A small upright drone draws its air through a 70 mm ducted fan, and this part leads the air into it without a sharp edge. Take the fan axis and the fan's top edge as datum. The fan housing, 73 mm outside and 70 mm inside, must slide 9 mm into the part from below and come out again for service. The part is bonded in a 3 mm plate with a 76.5 mm hole, whose underside lies 9 mm below the datum. A 5 mm screwdriver passes vertically at 45.5 mm radius, so nothing may reach beyond 43 mm. Suction lifts the part with up to about half of the fan's 13 N thrust. It works outdoors in dry air. Three are needed a year.

The air needs a smooth curve that ends flush with the 70 mm bore. An arc of about 8.4 mm radius starts vertical at the bore and opens to a rim 84 mm across, 8 mm above the fan. That leaves 1 mm to the screwdriver.

Below the datum a 1.3 mm skirt takes the housing with 0.5 mm play on the diameter, and a shoulder meets its top edge. A small collar rests on the plate and sets the height while the glue cures. The bond covers about 76 × π × 3 = 716 mm², so 6.5 N of suction loads it with only 0.01 MPa.

Three a year don't pay for a mould. I print it in PA12 powder, standing upright, so that the round sections lie in the layers.

The part in build123d (millimetres):

```python
"""Inlet lip. Origin on the fan's top edge. Its skirt is bonded in the 3 mm plate, and the fan slides into it from below."""

from build123d import *

PLY = 3
LEAD_IN = 0.4
FAN_BORE = 70
DUCT_WALL = 1.5
THROAT_Z = 187
BORE_R = FAN_BORE / 2
DUCT_R = BORE_R + DUCT_WALL
INLET_Z, LIP_D, LIP_WALL, LIP_COLLAR = 195, 84, 1.3, 1.4
SPIGOT_PLAY = 0.5  # of the fan housing in the skirt, on the diameter
UPPER_RING_Z = 178
LIP_R = DUCT_R + SPIGOT_PLAY / 2 + LIP_WALL

high, skirt, seat = INLET_Z - THROAT_Z, UPPER_RING_Z - THROAT_Z, LIP_R - LIP_WALL
rim, collar = LIP_D / 2, LIP_R + LIP_COLLAR
with BuildPart() as lip:
    with BuildSketch(Plane.XZ):
        with BuildLine():
            TangentArc((BORE_R, 0), (rim - 1.2, high), tangent=(0, 1))
            ThreePointArc((rim - 1.2, high), (rim, high - 0.6), (rim - 0.5, high - 1.6))
            TangentArc((LIP_R, 1), (rim - 0.5, high - 1.6), tangent=(0, 1))
            Polyline((LIP_R, 1), (LIP_R, skirt + PLY + 2), (collar, skirt + PLY + 1), (collar, skirt + PLY), (LIP_R, skirt + PLY), (LIP_R, skirt + 0.3), (LIP_R - 0.3, skirt),
                     (seat + LEAD_IN, skirt), (seat, skirt + LEAD_IN), (seat, 0), (BORE_R, 0))
        make_face()
    revolve(axis=Axis.Z)

result = lip.part
```
